The upper half of a progressive stamping die runs on four posts with ball cages, and each post needs a bush to match, forty a year in all. The bush sits in a 58 mm bore through the 50 mm upper shoe, may not stand out at the top, where the press slide lies, and has a space 80 mm across below. At the bottom of the 150 mm stroke the shoe's underside is 123.8 mm above the lower shoe; the post is 38 mm in diameter, its 5 mm balls give 48 mm across, and the raised cage ends 150 mm above the lower shoe, so the bush leaves the cage and meets it again at each of 1.5 million oily strokes, and should be over the cage for at least the last 60 mm.

The last 60 mm of the stroke decide the bush's length. It reaches 42 mm below the shoe, so it meets the cage 150 - (123.8 - 42) = 68.2 mm before the bottom. A bush that ended at the shoe would have only 26.2 mm.

It is turned from 100Cr6, hardened to 60 HRC and ground, because balls roll in it under preload. The bore of 47.99 mm is 0.01 mm smaller than the size across the balls, which takes out all play. Its mouth opens to 51 mm over 4 mm of length, to catch the cage at every return.

The seat is 58.05 mm in diameter, a press fit in the 58 mm bore, with a 3 mm taper to start it. It is 38 mm long and so ends 12 mm below the shoe's top. The lower part is 62 mm across, and its 2 mm shoulder sets the depth against the shoe's underside.

The model, in CadQuery:

```python
"""Guide bush."""

import cadquery as cq

EDGE = 1
CAGE_D = 48
BUSH_D, BUSH_H, BUSH_SEAT_D, BUSH_SEAT = 62, 42, 58, 38
BUSH_BORE, GUIDE_TIGHT = CAGE_D - 0.01, 0.05  # the bore preloads the balls; the seat is r6 in the shoe's H7 bore

seat_d = BUSH_SEAT_D + GUIDE_TIGHT

# (diameter, z) points of the half section
profile = [
    (seat_d - 2 * EDGE, BUSH_SEAT),
    (seat_d, BUSH_SEAT - 3),
    (seat_d, 0),
    (BUSH_D, 0),
    (BUSH_D, EDGE - BUSH_H),
    (BUSH_D - 2 * EDGE, -BUSH_H),
    (CAGE_D + 3, -BUSH_H),
    (BUSH_BORE, 4 - BUSH_H),
    (BUSH_BORE, BUSH_SEAT),
]

result = (
    cq.Workplane("XZ")
    .polyline([(d / 2, z) for d, z in profile])
    .close()
    .revolve(360, (0, 0, 0), (0, 1, 0))
)
```
